- 1,200 a year, for the fingers of a robot gripper.
- Job: connects a driven crank to the fingertip carrier, 48 mm from pin to pin. It rests against the crank while the finger closes, and must be free to swing 31° off it.
- Crank: 16 mm wide, rounded at its end to 4.5 mm about the pin, running on a 4 mm pin. A flat on it, 5 mm from the pin's centre and square to this link, is the stop. It reaches from 2 mm beside the pin outward.
- Carrier: 14 mm wide, end radius 5 mm, on a 4 mm pin. Both pins are 26 mm long and stay fixed in this link.
- A torsion spring at the crank has a 1 mm leg that ends in this link, parallel to its length, 2.8 mm below the pin's centre and 3.6 mm off the middle.
- Worst load: 760 N at the carrier's pin and 9.6 N m on the stop.
- Dust, knocks.

The link is a bar with a fork at each end, so both pins are held on two sides and the narrow crank and carrier run between the cheeks. It is 27 mm wide, just over the pins' length, with 5.4 mm cheeks at the crank and 6.4 mm at the carrier. Each slot has 0.1 mm of play a side.

The floor of the crank's fork is the stop. It lies 5 mm from the pin, flat and square, and meets the crank's flat. To reach further out from the pin, where the stop's lever is longer, the bar is 11 mm high.

Beside the crank's pin, the stop's force of about 9,600/3.75 = 2,560 N pulls the cheeks at 34 MPa, so 6061 is ample. It is milled from bar. The pin holes are reamed to 3.98 mm before the forks are cut, so both cheeks line up and grip the pins. A 1.2 mm hole, 6 mm deep, takes the spring's leg.

The model, in FreeCAD:

```python
"""Outer link."""

import FreeCAD as App
import Part
from FreeCAD import Vector

OUTER_LINK = 48
LINK_R = 5
OUTER_R = 5.5
PIN_GRIP = 0.02  # a pressed pin's hole is reamed this much under it
CRANK_HALF = 8
PHALANX_HALF = 7
LINK_HALF = 13.5
PLAY = 0.1
# torsion spring at the knuckle
SPRING_R = 2.8
SPRING_OFFSET = 3.6
SPRING_HOLE = 6
SPRING_HOLE_D = 1.2
FORK_DEPTH = 10
FORK_ROOT = OUTER_LINK - FORK_DEPTH
FORK_HALF = PHALANX_HALF + PLAY
FORK_CORNER = 2.2


def fork(root, half, corner):
    """The gap of a fork, seen along y."""
    slot = Part.makeBox(50, 40, 2 * half, Vector(root, -20, -half))
    corners = [e for e in slot.Edges if e.BoundBox.YLength > 39]
    return slot.makeFillet(corner, corners)


def bar(long, r):
    side = Part.Wire([
        Part.LineSegment(Vector(0, -r, 0), Vector(long, -r, 0)).toShape(),
        Part.Arc(Vector(long, -r, 0), Vector(long + r, 0, 0), Vector(long, r, 0)).toShape(),
        Part.LineSegment(Vector(long, r, 0), Vector(0, r, 0)).toShape(),
        Part.Arc(Vector(0, r, 0), Vector(-r, 0, 0), Vector(0, -r, 0)).toShape(),
    ])
    return Part.Face(side)


link = bar(OUTER_LINK, OUTER_R)
link.translate(Vector(0, 0, -LINK_HALF))
link = link.extrude(Vector(0, 0, 2 * LINK_HALF))

# the floor of this fork meets the crank's stop
crank_half = CRANK_HALF + PLAY
link = link.cut(Part.makeBox(20, 20, 2 * crank_half, Vector(LINK_R - 20, -10, -crank_half)))
link = link.cut(fork(FORK_ROOT, FORK_HALF, FORK_CORNER))

for x in (0, OUTER_LINK):
    link = link.cut(Part.makeCylinder((4 - PIN_GRIP) / 2, 2 * LINK_HALF + 2, Vector(x, 0, -LINK_HALF - 1)))

link = link.cut(Part.makeCylinder(
    SPRING_HOLE_D / 2, SPRING_HOLE, Vector(LINK_R, -SPRING_R, -SPRING_OFFSET), Vector(1, 0, 0)))

result = link
Part.show(result)
```
